This is the top cover of a small toy quadcopter, 100,000 a year; measure from the aircraft's middle, with the nose to -y and z up from the floor. It sits on a deck at z = 27 that has four round pockets, 4 mm wide, each with a 1.9 mm hole through its 1.4 mm floor: two at x = ±11.4, y = -26.3 with floors at z = 26.4, and two in lugs beside its tail, at x = ±18.9, y = 37, with floors at z = 25.3. It covers a 30 x 36 mm circuit board and an aerial that reaches z = 34.4, keeps a battery socket (top at z = 26.2, around x = 0, y = 34) from lifting, stays below z = 45 and clear of propellers that sweep circles of 69 mm radius about x = ±81.3, y = ±81.3, and takes knocks and handling in air up to 40 °C.

The cover carries no flight load, so it can be a thin shell. I mould it in ABS, which takes a knock and comes out of a polished cavity with a good surface. The wall is 1.55 mm, so that panels sunk 0.6 mm into the outside still leave about 0.95 mm.

The dome rises to z = 39.1, which clears the aerial inside and stays well under the height limit. Two side ridges run along it and a small fin stands at the tail.

Four bosses, 3.8 mm across, drop into the deck's pockets and place the cover. Thread-forming screws of 1.7 x 5 mm come up through the deck, so no screw shows on top. After the 1.4 mm floor, 3.6 mm of each screw is left to bite in its boss.

A short rib hangs down at y = 34 and ends 0.1 mm above the battery socket, so the socket can't lift when its plug is pulled.

CAD program (CadQuery, mm):

```python
"""Canopy. The dome between two side ridges, with sunk facets, a scoop in each cheek, blind vents (sunk, not open) on its rear wings and a tail fin."""

import math
import cadquery as cq

DRAFT = 1
PLAY = 0.1
FLOOR = 1.1
PILOT_D = 1.35
BOSS_D = 3.8
SEAM_Z, DECK_Z = 23, 27
RIB_DROP = 1.3
CANOPY_WALL, FACET_DEPTH = 1.55, 0.6
CANOPY_ROWS = [(-38.2, 13, 10, 28.5, 7, 28.3, 28.4), (-36.5, 17.5, 12.3, 30, 8.5, 28.8, 29), (-34.5, 19.6, 14.2, 31.3, 10, 29.3, 29.8),
               (-31.5, 21.4, 16.3, 32.5, 11.8, 30.1, 32.4), (-28, 22.8, 18, 33.2, 13.3, 30.7, 34.2), (-22, 24.3, 19.8, 33.7, 15.3, 31.6, 36.2),
               (-12, 24.9, 20.9, 33.8, 17.5, 32.9, 38.2), (-2, 24, 20.3, 33.7, 18, 33.3, 39.1), (8, 23.1, 19.6, 33.3, 17.6, 33.1, 38.7),
               (16, 23.1, 19.2, 32.5, 16.8, 32.2, 37.3), (22, 24.2, 19.6, 31, 14.5, 30.8, 34.8), (29, 25.8, 20.6, 30.6, 12, 29.6, 33),
               (35, 26.2, 20.8, 30.9, 9.5, 29.2, 31.8), (39, 24, 19, 29.8, 8, 28.7, 30), (41, 20, 16.5, 28.5, 7, 28.3, 28.6)]
WINDSCREEN = [(0, -30.8), (6, -30), (14.4, -7.5), (13.6, -3.5), (3, -1), (0, -14.5)]
FACETS = [[(11.2, -33.4), (15.6, -29.4), (19.6, -13), (14.9, -25.6)], [(0.9, 7), (9, 9), (8, 17), (0.9, 16)], [(12, 3), (15.6, 3), (15.2, 8), (11.8, 8)],
          [(11.6, 10.5), (15, 10.5), (14.2, 15.5), (11.2, 15.5)]]
CHEEK_SCOOP = [(15.8, -34.8), (18.6, -32.6), (20.5, -27.5), (21.6, -19.5), (20.6, -19.5), (19.1, -27)]
WING_VENTS = [[(16.8, y), (20.2, y + 1.4), (20.2, y + 3.4), (16.8, y + 2)] for y in (21.4, 29.2)]
FIN, FIN_T = [(24, 33.2), (24, 33.8), (32.5, 34.6), (34.5, 34.4), (37.5, 30.2), (34, 31.2)], 2
FRONT_SCREWS, REAR_SCREWS = ([(side * x, y, z) for side in (-1, 1)] for x, y, z in ((11.4, -26.3, 26.4), (18.9, 37, 25.3)))
CANOPY_SCREWS = [*FRONT_SCREWS, *REAR_SCREWS]
CANOPY_SCREW_L = 5
CANOPY_GRIP = 1.4
SLING_Z = SEAM_Z - RIB_DROP
HINGE_Y = 34
POWER_PLUG = (6.4, 3.4)


def along(rows, x):
    """The row at x, on curves that pass through the given rows and never overshoot them."""
    rates = [[(v - u) / (b[0] - a[0]) for u, v in zip(a, b)] for a, b in zip(rows, rows[1:])]
    slopes = [rates[0], *([2 * p * q / (p + q) if p * q > 0 else 0 for p, q in zip(a, b)] for a, b in zip(rates, rates[1:])), rates[-1]]
    x = min(max(x, rows[0][0]), rows[-1][0])
    k = min(sum(row[0] <= x for row in rows), len(rows) - 1) - 1
    h = rows[k + 1][0] - rows[k][0]
    t = (x - rows[k][0]) / h
    return [(1 + 2 * t) * (1 - t) ** 2 * a + t * (1 - t) ** 2 * h * p + t * t * (3 - 2 * t) * b + t * t * (t - 1) * h * q
            for a, b, p, q in zip(rows[k], rows[k + 1], slopes[k], slopes[k + 1])]


def stations(rows, start, end, count):
    """Places from start to end along the surface, closer together near both ends, where a loft would ripple."""
    fine = [start + (end - start) * k / 2000 for k in range(2001)]
    table = [along(rows, x) for x in fine]
    run = [0]
    for a, b in zip(table, table[1:]):
        run.append(run[-1] + math.hypot(b[0] - a[0], max(abs(v - u) for u, v in zip(a[1:], b[1:]))))
    shares = [0.1 * t + 0.45 * (1 - math.cos(math.pi * t)) for t in (k / (count - 1) for k in range(1, count - 1))]
    return [start, *(fine[sum(r <= run[-1] * share for r in run)] for share in shares), end]


def steepness(rows, x, column):
    """How much thicker a wall measures across a section where that column slopes."""
    return math.hypot(1, (along(rows, x + 0.5)[column] - along(rows, x - 0.5)[column]))


def both_sides(half):
    return [*half, *((-x, y) for x, y in reversed(half) if x)]


def canopy_section(y, wall):
    """Across the canopy: flank, cheek, ridge, valley, the dome, and the same again."""
    _, rim, ridge, ridge_z, valley, valley_z, crown = along(CANOPY_ROWS, y)
    sunk = lambda column: wall * steepness(CANOPY_ROWS, y, column)
    rim, ridge, ridge_z, valley, valley_z, crown = rim - 1.05 * sunk(1), ridge - 0.3 * wall, ridge_z - 1.05 * sunk(3), valley - 0.4 * wall, valley_z - 1.2 * sunk(5), crown - sunk(6)
    base, arch = DECK_Z - 1 - wall, valley_z + (crown - valley_z) * 4 / 3
    shoulder = (rim - 0.22 * (rim - ridge), base + 0.62 * (ridge_z - base))
    flank = [(rim, base), (rim - 0.04 * (rim - ridge), base + 0.35 * (ridge_z - base)), shoulder]
    cheek = [shoulder, (ridge + 0.45 * (rim - ridge), ridge_z - 0.13 * (ridge_z - base)), (ridge, ridge_z)]
    slope = [(ridge, ridge_z), (valley, valley_z)]
    dome = [(valley, valley_z), (0.72 * valley, arch), (-0.72 * valley, arch), (-valley, valley_z)]
    curves = [flank, cheek, slope, dome, *([(-x, z) for x, z in reversed(curve)] for curve in (slope, cheek, flank))]
    edges = [cq.Edge.makeBezier([cq.Vector(x, y, z) for x, z in curve]) for curve in curves]
    return cq.Wire.assembleEdges([*edges, cq.Edge.makeLine(cq.Vector(-rim, y, base), cq.Vector(rim, y, base))])


def canopy_skin(wall=0.0):
    """The canopy's outer body, or with wall the room in it."""
    return cq.Solid.makeLoft([canopy_section(y, wall) for y in stations(CANOPY_ROWS, CANOPY_ROWS[0][0] + wall, CANOPY_ROWS[-1][0] - wall, 34)])


SLING_FLOOR = SLING_Z + FLOOR

canopy = cq.Workplane(obj=canopy_skin())
canopy = canopy.union(cq.Workplane("YZ").polyline(FIN).close().extrude(FIN_T / 2, both=True))

panels = [*FACETS, CHEEK_SCOOP, *WING_VENTS]
outlines = [both_sides(WINDSCREEN), *panels, *([(-x, y) for x, y in reversed(panel)] for panel in panels)]
facet_floor = canopy_skin(FACET_DEPTH)
for outline in outlines:
    prism = cq.Workplane("XY", origin=(0, 0, DECK_Z)).polyline(outline).close().extrude(45 - DECK_Z)
    canopy = canopy.cut(prism.cut(facet_floor))

canopy = canopy.cut(canopy_skin(CANOPY_WALL))
canopy = canopy.cut(cq.Workplane("XY", origin=(0, 0, DECK_Z)).rect(60, 90).extrude(-5))

# screw posts, which widen toward their roots in the canopy's wall
post_room = canopy_skin(CANOPY_WALL - 0.4)
for x, y, z in CANOPY_SCREWS:
    root = BOSS_D / 2 + (45 - z) * math.tan(math.radians(DRAFT / 2))
    post = cq.Solid.makeCone(BOSS_D / 2, root, 45 - z, cq.Vector(x, y, z), cq.Vector(0, 0, 1))
    canopy = canopy.union(post.intersect(post_room))

# pilot holes with a lead-in chamfer
lead, depth = 0.3, CANOPY_SCREW_L - CANOPY_GRIP + 0.5
pilot = (
    cq.Workplane("XZ")
    .polyline([(0, -PLAY), (PILOT_D / 2 + lead + PLAY, -PLAY), (PILOT_D / 2, lead), (PILOT_D / 2, depth), (0, depth)])
    .close()
    .revolve(360, (0, 0, 0), (0, 1, 0))
)
for screw in CANOPY_SCREWS:
    canopy = canopy.cut(pilot.translate(screw))

# holds the battery socket down
block_z0, block_z1 = SLING_FLOOR + POWER_PLUG[1] + PLAY, DECK_Z + 4
narrowing = 2 * (block_z1 - block_z0) * math.tan(math.radians(DRAFT))
canopy = canopy.union(
    cq.Workplane("XY", origin=(0, HINGE_Y, block_z0))
    .rect(4 - narrowing, 1.4 - narrowing)
    .workplane(offset=block_z1 - block_z0)
    .rect(4, 1.4)
    .loft(ruled=True)
)

result = canopy
```
